An outrigger leg turns on a greased 30 mm pin. The pin must turn in the chassis bushes only, never in the leg, or it would wear the leg's bores.

- The pin's head is 38 mm round and 5 mm high, with two flats 32 mm apart. It lies on a boss of weldable steel, 56 mm across, but the pin has 1.2 mm of end play, so the head can stand that far off the boss.
- Hold the head against 100 N·m of bush friction (63 kN × 0.1 × 15 mm, rounded up).
- Let the pin be drawn out along its axis, and leave the grease nipple in the head's end free.
- Hold the head while the M16 lock nut at the far end is tightened against the pin's own shoulder.
- Rain, grit, knocks from rubble. 400 a year.

The flats are already there, so a ring with a matching hole does the whole job. The hole is a 38.6 mm circle cut off by two flats 32.6 mm apart: 0.3 mm of room all round, enough to drop the pin in after welding and paint.

Laser-cut S355 of 4.76 mm lies just below the head's 5 mm, so the nipple stays clear. With the pin at the end of its play, 3.56 mm of the head still lies in the ring. At 100 N·m each flat then presses with about 7.3 kN on half its length, 10 × 3.56 mm, or 205 MPa on average. The corners bear more and bed in a little, but the flats carry about 130 N·m before that whole half yields at 355 MPa.

The nut's torque all reaches the flats too, and the 200 N·m or so that an M16 nut usually gets would crush them. Tighten it to 100 N·m; it is a lock nut, and stays put without more.

Outside it is 48 mm round. That leaves 4.7 mm of wall at the narrowest place, and a ledge of 4 mm on the boss for a fillet weld. A loose locking plate with screws would also hold the head, but rubble finds screws.

The model, in CadQuery:

```python
"""Pivot keeper. Welded round the head of a leg's pin, so that the pin turns in its bushes only."""

import cadquery as cq

T5 = 4.76
PIN_HEAD = 38
HEAD_FLATS = 32
KEEPER_D = 48

opening = (
    cq.Workplane("XY")
    .circle((PIN_HEAD + 0.6) / 2)
    .extrude(T5)
    .intersect(cq.Workplane("XY").rect(HEAD_FLATS + 0.6, KEEPER_D).extrude(T5))
)
keeper = cq.Workplane("XY").circle(KEEPER_D / 2).extrude(T5).cut(opening)

result = keeper
```
